In a breaker that spins its arc with a coil, this electrode takes over part of a heavy arc current, so that it bypasses the coil and the field stays limited; it may carry 16 kA for 10 ms. From the underside of the coil's base, on the contact's axis, the base is 56 mm wide and 3 thick with flat edges 26 long, and the coil and the arc ring on top are 48 mm in diameter and end at 37 mm. A 16 mm rod moves through the middle, the gas-filled chamber round it is 69 mm wide and 67 deep, and 6,000 electrodes are needed a year, each brazed to the base.

The electrode has to stand over the arc ring, leave the rod free and lead its current straight to the base. A bridge of 2 mm copper does this: a plate on top and two legs beside the coil.

The plate's underside is 41 mm above the datum, 4 mm over the arc ring. Its 28 mm hole leaves 6 mm all round the rod. The legs stand 56 mm apart inside, so they rest against the base's two flat edges for brazing and keep 4 mm from the coil. Outside they measure 60 mm, which leaves 4.5 mm to each chamber wall.

Each leg is 18 mm wide. Both together have 72 mm², so 16 kA for 10 ms warms them by only 2 to 3 K.

It is laser-cut and folded. The plate's free corners are rounded by 8 mm and all edges are tumbled, since a sharp edge would raise the electric field.

The model, in CadQuery:

```python
"""Shunt electrode. z = 0 is the plate's underside, 41 mm above the underside of the coil's base; the legs point down to it."""

import cadquery as cq

COIL_HIGH = 31
SHUNT_T = 2
SHUNT_HIGH = COIL_HIGH + 10


def make_shunt_electrode():
    t, edge = SHUNT_T, [(26, -9), (26, 9), (10, 24), (-10, 24)]
    plate = (
        cq.Workplane("XY")
        .polyline(edge + [(-x, -y) for x, y in edge])
        .close()
        .extrude(t)
        .edges("|Z")
        .edges(">Y or <Y")
        .fillet(8)
    )

    # The folded strap: both flanges and the sheet between them
    bend, inner, outer = 26, 26 + t, 26 + 2 * t
    strap = (
        cq.Workplane("XZ")
        .moveTo(-outer, -SHUNT_HIGH)
        .lineTo(-outer, -t)
        .tangentArcPoint((-bend, t), relative=False)
        .lineTo(bend, t)
        .tangentArcPoint((outer, -t), relative=False)
        .lineTo(outer, -SHUNT_HIGH)
        .lineTo(inner, -SHUNT_HIGH)
        .lineTo(inner, -t)
        .tangentArcPoint((bend, 0), relative=False)
        .lineTo(-bend, 0)
        .tangentArcPoint((-inner, -t), relative=False)
        .lineTo(-inner, -SHUNT_HIGH)
        .close()
        .extrude(9, both=True)
    )

    hole = cq.Workplane("XY").circle(28 / 2).extrude(t)
    return plate.union(strap).cut(hole)


result = make_shunt_electrode()
```
